At the ends of a robot's travel, a runaway carriage must be stopped by a fixed abutment on a steel tube. Two of these stand on a beam with a 10 mm wall. There a urethane buffer of 63 mm diameter, with a flat face of 38 mm, strikes 68.5 mm above the tube. The third is on a tube with an 8 mm wall and carries such a buffer itself, by an M10 stud 12 mm long, 62 mm above the tube. The worst blow is 439 J. Over 40 mm of buffer travel that is a mean of 11 kN, and the peak may be twice as much. On the beam there is 70 mm of room along the travel, between an end cap and a rail. The yearly need is 360, for indoor use.

The blow tries to tip the block over its far edge, so it needs a long base and screws spread wide. It fills 60 mm of the 70 mm available, is 64 mm wide and stands 94 mm high, which backs the buffer's whole flat face.

Four M10 screws run down through it at ±19 mm. The mean 11 kN at 68.5 mm makes 754 N m, or about 7.3 kN in each screw of the pair nearer the buffer. At the peak this doubles, still within an M10 screw of class 8.8. The peak may exceed the friction under the block, which can then shift by the 0.5 mm of hole clearance.

One M10 thread in the front face, 62 mm up and 15 mm deep, takes the buffer's stud, so the same block serves all three places. Bright S235 bar needs only sawing, facing and drilling. Zinc plating keeps rust off.

CAD program (CadQuery, mm):

```python
"""Stop block."""

import cadquery as cq

PITCH = {3: 0.5, 4: 0.7, 5: 0.8, 6: 1, 8: 1.25, 10: 1.5, 12: 1.75, 24: 1.5, 25: 1.5}
CLEAR = {3: 3.4, 4: 4.5, 5: 5.5, 6: 6.6, 8: 9, 10: 11, 12: 13.5}
CAP_HEAD = {3: (5.5, 2.5), 4: (7, 3), 5: (8.5, 4), 6: (10, 5), 8: (13, 6), 10: (16, 8), 12: (18, 10)}  # across, key


def grid(first, second):
    return [(a, b) for a in first for b in second]


STOP, STOP_R, STOP_SCREWS, STOP_BUFFER_Z = (60, 64, 94), 2, grid((-19, 19), (-19, 19)), 62
BUFFER = (63, 63, 10, 12)


def tap(body, side, origin, m, deep):
    """A blind thread, with its core hole three pitches deeper."""
    core = round(m - PITCH[m] + 0.04, 1)
    body = body.faces(side).workplane(origin=origin).hole(m, deep)
    return body.faces(side).workplane(origin=origin).hole(core, deep + 3 * PITCH[m])


size = STOP
m = 10
screws = STOP_SCREWS
buffer_z = STOP_BUFFER_Z
buffer_size = BUFFER

part = (
    cq.Workplane("XY")
    .box(*size, centered=(True, True, False))
    .edges("|Z")
    .fillet(STOP_R)
    .faces(">Z")
    .workplane(origin=(0, 0, size[2]))
    .pushPoints(screws)
    .cboreHole(CLEAR[m], CAP_HEAD[m][0] + 1 + (m > 6), m + 1)
)
part = tap(part, ">X", (size[0] / 2, 0, buffer_z), buffer_size[2], buffer_size[3] + 3)

result = part
```
